The rotor of a resolver sits on a sleeve at the tail of a motor shaft, and this part clamps that sleeve against a shoulder. The sleeve is 17 mm inside, 24 mm outside and 26 mm long. The shaft's tail stops 0.5 mm short of the sleeve's end and has an M6 thread in its centre, for a cap screw with a 10 mm head. A clamping force of 3 kN is wanted. The shaft turns at up to 4,500 rpm in a dry, closed box, and 4,000 motors are built a year.

A thick washer is all it takes: it must bear on the sleeve and never on the shaft, and the 0.5 mm gap sees to that as long as the face is flat.

At 22 mm outside, the cap overlaps the sleeve's 17 mm bore by 2.5 mm all round and stays inside its 24 mm rim. The hole is 6.6 mm, clear of the M6 screw.

The screw's head presses near the middle and the sleeve supports the rim, so the cap bends. Across a diameter the moment is 3,000 / π × 5.45 mm = 5,200 N mm, and a thickness of 4 mm gives 5,200 / 41 mm³ = 127 MPa. Free-cutting steel takes that and suits turning and drilling from bar. The cap is parted off and faced, and its outer edges have 0.3 mm chamfers.

The part in build123d (millimetres):

```python
"""Tail cap. It clamps the resolver's rotor against the shaft's shoulder."""

from build123d import *

LEAD_IN = 0.5
CLEAR = {3: 3.4, 4: 4.5, 5: 5.5, 6: 6.6, 8: 9}  # holes for screws, ISO 273
CAP_D = 22
CAP_T = 4


def half_section(*corners):
    """A section to revolve, from (diameter, z) corners."""
    with BuildSketch(Plane.XZ) as section:
        Polygon(*[(d / 2, z) for d, z in corners], align=None)
    return section.sketch


def ring_corners(bore, outside, length, edge=LEAD_IN):
    """A ring from z = 0 up, with all four edges chamfered."""
    a, b = bore + 2 * edge, outside - 2 * edge
    return [(a, 0), (b, 0), (outside, edge), (outside, length - edge), (b, length), (a, length), (bore, length - edge), (bore, edge)]


def bush_corners(outside, length):
    """A bush for an M6 screw, chamfered outside."""
    return [(CLEAR[6], 0), *ring_corners(CLEAR[6], outside, length, 0.3)[1:5], (CLEAR[6], length)]


corners = bush_corners(CAP_D, CAP_T)

with BuildPart() as ring:
    revolve(half_section(*corners), Axis.Z)

result = ring.part
```
